- One long side of a folding charcoal grill; 60,000 a year, two facing each other in each grill.
- Datum: hinge axis at mid length, 44 mm over the table; y up the wall, z outward. In use it leans 32° from upright.
- Hinge: 4 mm rod on the datum axis. Folded, both walls lie parallel.
- Leg, 452 mm wide: turns on 5 mm rivet shoulders at y 124, z 8. After 61° it must be stopped, with 300 N at each end, 11 to 12 mm from the pivot.
- Open, the leg's two 32 mm tabs (x ±156) cross the wall at y 135 to 138, and a 53 mm spring nose at y 141.
- End plates at x ±212 hook over the wall at y 116 and 280; their barbs catch at y 60.
- Folded, 12 mm clip fingers catch at x ±216, y 9; the facing wall's catch holds at y 196.
- Carries half of 10 kg near the top. Fire, rain, ash; air enters low.

The wall is firebox, hinge half and leg mount at once, so I make it from one 0.8 mm sheet of 304 in a progressive die. At 60,000 a year that pays.

Flat sheet can't take 300 N at the leg stops. Each end is folded into a stile 17 mm wide and 19 mm deep. The stile's foot, 7.5 mm above the pivot, is one stop; a 6 mm return turned in from the end flange is the other, and its top edge at y 196 also keeps the facing wall's catch. The top is folded out into a rim with a 12 mm lip.

Hinge lugs, end plate guides and rests for the folded leg are lanced from the sheet, which saves welding. The lugs sit 0.55 mm off centre, so two equal walls interleave. Half the lower edge runs on toward the table; the other half stops at the facing wall.

Two columns of seven slots let air in. The notch under the tongue at each end is the weak spot: its root yields locally under full load.

CAD program (CadQuery, mm):

```python
"""Wall."""

import cadquery as cq
from math import cos, dist, radians, sin, tan

LENGTH, HEIGHT = 455, 290
LEAN = 32
T, R, TIGHT_R = 0.8, 1.5, 0.8  # sheet, inside bend radii
RELIEF = 1.5  # width of the cut beside a tab or flange
VENT_L, VENT_W, VENT_PITCH, VENT_X = 68, 7.5, 17, 148
HINGE_H = 44  # hinge axis over the floor
INNER = 8.2  # half the room between the folded walls
OVERRUN = 0.5  # degrees that a bare wall leans further; the end plates draw it in
STILE_W, STILE_D, STILE_DROP, LIP = 17, 19, 3, 12
NOSE = 3.3  # the rim's round edge is two bends
PIVOT_Y, EAR, STILE_FOOT = 124, 8, 7.5
RETURN_YS, RETURN_L = (128, 196), 6  # turned in from the end flange, it stops the leg's tail
APRON_X = 224  # lower wall; the leg's flanges fold past its edges and not through it
WALL_VENT_Y, WALL_VENTS = -4, 7
GUIDE_Y, GUIDE_W, GUIDE_H, GUIDE_FLARE = 71, 22, 7.6, 4  # takes the foot of the end plate; its flare and opening
LEG_REST_Y, LEG_REST_W = 8, 28  # the folded leg lies on it, and the edge clip snaps into its opening
TOE_H, TOE_GAP = 4, 3  # over the floor, so that the grill stands on its four feet, and where the walls cross
TONGUE_TOP, TONGUE_W, TONGUE_L = 280, 8, 6  # the end plate hooks over it
CATCH_SLOT_Y, CATCH_SLOT_W = 139.7, 6
LUG_XS, LUG_W, LUG_PLAY = (100, 35), 15, 0.3
ROD_D = 4
SHOULDER_D = 5
BOSS_H = 0.7
TAB_X = 156
TAB_W = 32
TAB_SLOT_RISE, TAB_SLOT_W = 12.8, 4.6  # the wall's slot for the tab, from the pivot
SPRING_T = 0.5
SNAP_GAP = 0.6
CATCH_W = 53
FINGER_IN = 10.5
END_T, END_PLAY = 0.7, 0.7
SIN, COS, TAN = (f(radians(LEAN)) for f in (sin, cos, tan))


def slope(height, z):
    """The wall's y at which its plane z reaches a height over the floor."""
    return (height - HINGE_H + z * SIN) / COS


def setback(angle, t=T, radius=R):
    """From the corner of a bend's middle line to the start of its radius."""
    return (radius + t / 2) * tan(radians(abs(angle) / 2))


def mirrored(half):
    """A whole outline from its +x half."""
    return half + [(-x, *rest) for x, *rest in reversed(half)]


HALF, OUTER, MIDDLE = LENGTH / 2, INNER + T, INNER + T / 2
RUN_HOLE = SHOULDER_D + 0.2
ROD_HOLE = ROD_D + 0.2
TOE_Y, HEEL_Y = slope(TOE_H, OUTER), -INNER / tan(radians(LEAN + OVERRUN))
RIM_IN = (slope(HEIGHT - T / 2, MIDDLE), MIDDLE)
RIM_OUT = (slope(HEIGHT - T / 2, STILE_D - T / 2), STILE_D - T / 2)
RIM_ROOT = RIM_IN[0] - setback(90 - LEAN)
STILE_X, STILE_LOW, STILE_TOP = HALF - STILE_W, PIVOT_Y + STILE_FOOT, RIM_ROOT - RELIEF
STILE_ROOT = STILE_X - R
NECK_X, LIP_X, RIM_X = STILE_ROOT - RELIEF, STILE_X - 0.5, HALF - 0.5
WINDOW_Y, WINDOW_Z = TONGUE_TOP - TONGUE_W - 2 * RELIEF, INNER + 6.5  # the notch that the tongue leaves in the stile
APRON_TOP = PIVOT_Y - EAR
FLANGE_Z, FLANGE_TOP = STILE_D - T - R, slope(HEIGHT - STILE_DROP, 0)
RETURN_ROOT = T + TIGHT_R + 0.5
FLANGE_EAR = [(STILE_LOW, FLANGE_Z), (STILE_LOW, EAR + STILE_FOOT), (APRON_TOP, EAR + STILE_FOOT, 7), (APRON_TOP, RETURN_ROOT, 6)]
FLANGE_HEAD = [(RETURN_YS[1] + RELIEF, RETURN_ROOT, 0.7), (RETURN_YS[1] + RELIEF, 0, 1),
               (FLANGE_TOP, 0, 4), (STILE_TOP, (STILE_TOP - FLANGE_TOP) / TAN), (STILE_TOP, FLANGE_Z)]
APRON = [(-NECK_X, APRON_TOP, 2), (-APRON_X, APRON_TOP, 2), (-APRON_X, TOE_Y, 3), (-TOE_GAP, TOE_Y, 3), (-TOE_GAP, HEEL_Y, TOE_GAP),
         (APRON_X, HEEL_Y, 3), (APRON_X, APRON_TOP, 2), (NECK_X, APRON_TOP, 2)]
TONGUE = [(NECK_X, TONGUE_TOP - TONGUE_W, 1.4), (STILE_ROOT + TONGUE_L, TONGUE_TOP - TONGUE_W, 1),
          (STILE_ROOT + TONGUE_L, TONGUE_TOP, 1), (STILE_X + 0.5, TONGUE_TOP, 0.5),
          (STILE_X + 0.5, STILE_TOP - 1, 1), (NECK_X, STILE_TOP - 1, 0.5)]
STILE_LINE = [(NECK_X, MIDDLE), (STILE_X + T / 2, MIDDLE), (STILE_X + T / 2, STILE_D - T / 2),
              (HALF - T / 2, STILE_D - T / 2), (HALF - T / 2, FLANGE_Z - 1)]
RETURN_LINE = [(HALF - T / 2, RETURN_ROOT), (HALF - T / 2, T / 2), (HALF - RETURN_L, T / 2)]
RIM_NOSE = [(RIM_OUT[0] - NOSE * SIN, RIM_OUT[1] - NOSE * COS), (RIM_OUT[0] - NOSE, RIM_OUT[1])]
RIM_LINE = [(RIM_ROOT - 1, MIDDLE), RIM_IN, *RIM_NOSE, (RIM_OUT[0] - LIP, RIM_OUT[1])]
WALL_VENT_AT = [(x, WALL_VENT_Y + i * VENT_PITCH) for x in (-VENT_X, VENT_X) for i in range(WALL_VENTS)]
WALL_SLOTS = [*[(TAB_W + 2, TAB_SLOT_W, x, PIVOT_Y + TAB_SLOT_RISE) for x in (TAB_X, -TAB_X)],
              (CATCH_W + 3, CATCH_SLOT_W, 0, CATCH_SLOT_Y)]  # length, width, x, y
LEG_X = HALF - T - BOSS_H
END_X = STILE_X + T + END_PLAY
LANCE_ROOT = setback(90) + 1
LANCE_START = [(LANCE_ROOT, MIDDLE), (0, MIDDLE)]
GUIDE_LINE = [*LANCE_START, (0, INNER - GUIDE_H + GUIDE_FLARE), (GUIDE_FLARE, INNER - GUIDE_H)]
LEG_REST_LINE, LUG_LINE = ([*LANCE_START, (0, tip)] for tip in (STILE_D - T, -LUG_W / 2))
GUIDE_X, LUG_SHIFT = END_X + END_T + END_PLAY + T / 2, (T + LUG_PLAY) / 2
LEG_REST_X = LEG_X - FINGER_IN + SPRING_T / 2 + SNAP_GAP - (STILE_D - T - MIDDLE + 1)
LANCES = [*[(s * GUIDE_X, GUIDE_Y, 90 - s * 90, GUIDE_W, GUIDE_LINE, 2, 0) for s in (1, -1)],
          *[(s * LEG_REST_X, LEG_REST_Y, 90 + s * 90, LEG_REST_W, LEG_REST_LINE, 4, 0) for s in (1, -1)],
          *[(s * x + way * LUG_SHIFT, 0, 90 - way * 90, LUG_W, LUG_LINE, 7, ROD_HOLE) for s in (1, -1) for x, way in zip(LUG_XS, (1, -1))]]


def rounded(corners):
    """A sketch from its corners: (x, y) or (x, y, radius)."""
    points = [c[:2] for c in corners]
    sketch = cq.Sketch().polygon(points + points[:1])
    for x, y, r in (c for c in corners if len(c) == 3):
        sketch.reset().vertices(cq.selectors.NearestToPointSelector((x, y, 0))).fillet(r)
    return sketch.reset()


def section(line, t=T, radius=R):
    """Bent sheet seen edge-on, from the corners of its middle line."""
    points = [cq.Vector(*p) for p in line]
    ways = [(b - a).normalized() for a, b in zip(points, points[1:])]
    left, right = [], []
    for point, a, b in zip(points, ways[:1] + ways, ways + ways[-1:]):
        offset = cq.Vector(-a.y - b.y, a.x + b.x) * (t / 2 / (1 + a.dot(b)))
        turn = a.cross(b).z
        for side, sign in ((left, 1), (right, -1)):
            corner = point + offset * sign
            # the two ends of the line stay square
            bend = [] if a is b else [radius if turn * sign > 0 else radius + t]
            side.append((corner.x, corner.y, *bend))
    return rounded(right + left[::-1])


def strip(line, width, corner, t=T, radius=R, y=0):
    """A bent strip that is centred on the plane of its middle line; the corners of its tip are rounded."""
    tip_x, tip_z = line[-1]
    near = cq.selectors.NearestToPointSelector
    return (
        cq.Workplane("XZ", origin=(0, y + width / 2, 0))
        .placeSketch(section(line, t, radius))
        .extrude(width)
        .edges(near((tip_x, y - width / 2, tip_z)) + near((tip_x, y + width / 2, tip_z)))
        .fillet(corner)
    )


def make_stile():
    """The hat-shaped end of a wall, with the ear for the leg's pivot and the return that stops the leg."""
    low, high = RETURN_YS
    hat = (
        cq.Workplane("XZ", origin=(0, STILE_TOP, 0))
        .placeSketch(section(STILE_LINE))
        .extrude(STILE_TOP - STILE_LOW)
    )
    flange = (
        cq.Workplane("YZ", origin=(HALF - T, 0, 0))
        .placeSketch(rounded(FLANGE_EAR + FLANGE_HEAD))
        .extrude(T)
    )
    pivot = (
        cq.Workplane("YZ", origin=(HALF - T, 0, 0))
        .center(PIVOT_Y, EAR)
        .circle(RUN_HOLE / 2)
        .extrude(T)
    )
    window = cq.Workplane("XY", origin=(NECK_X, WINDOW_Y, INNER)).box(
        RELIEF + TONGUE_L, STILE_TOP - WINDOW_Y, WINDOW_Z - INNER, centered=False
    )
    return (
        hat.union(flange.cut(pivot))
        .union(strip(RETURN_LINE, high - low, 1, T, TIGHT_R, (low + high) / 2))
        .cut(window)
    )


def make_lance(width, line, corner, hole):
    """A tab that is cut on three sides and bent out of the wall, with its root toward +x."""
    tab = strip(line, width, corner)
    if hole:
        tab = tab.cut(cq.Workplane("YZ", origin=(-T, 0, 0)).circle(hole / 2).extrude(2 * T))
    return tab


def lance_end(line):
    """The x at which the opening of a lanced tab ends."""
    return -sum(map(dist, line[1:], line[2:])) - 1


def opening(length, width, x, y):
    """The cutter for a rectangular opening in the wall."""
    return (
        cq.Workplane("XY", origin=(x, y, INNER))
        .rect(length, width)
        .extrude(T)
        .edges("|Z")
        .fillet(0.5)
    )


def placed(body, x, y, turn):
    """A lanced tab or its opening, moved to its place on the wall."""
    return body.rotate((0, 0, 0), (0, 0, 1), turn).translate((x, y, 0))


rim_rise = setback(90 - LEAN) + 0.5
rim_flat = (RIM_IN[0] + rim_rise * SIN, RIM_IN[1] + rim_rise * COS)
lip, short_lip = RIM_LINE[-1], (STILE_TOP + 1, RIM_OUT[1])
stile = make_stile()

wall = (
    cq.Workplane("XY", origin=(0, 0, INNER))
    .placeSketch(rounded(APRON + mirrored(TONGUE + [(NECK_X, RIM_ROOT - 1)])))
    .extrude(T)
)
wall = wall.cut(
    cq.Workplane("XY", origin=(0, 0, INNER))
    .pushPoints(WALL_VENT_AT)
    .slot2D(VENT_L, VENT_W)
    .extrude(T)
)
for slot in WALL_SLOTS:
    wall = wall.cut(opening(*slot))
for x, y, turn, width, line, corner, hole in LANCES:
    end = lance_end(line)
    gap = opening(LANCE_ROOT - end, width + 2 * RELIEF, (LANCE_ROOT + end) / 2, 0)
    wall = wall.cut(placed(gap, x, y, turn))
    wall = wall.union(placed(make_lance(width, line, corner, hole), x, y, turn))
wall = wall.union(stile).union(stile.mirror("YZ"))

# rim; its top and a short lip run on over the stiles
for line, reach in ((RIM_LINE, NECK_X), ([rim_flat, *RIM_NOSE, lip], LIP_X), ([rim_flat, *RIM_NOSE, short_lip], RIM_X)):
    wall = wall.union(
        cq.Workplane("YZ", origin=(-reach, 0, 0)).placeSketch(section(line)).extrude(2 * reach)
    )

result = wall
```
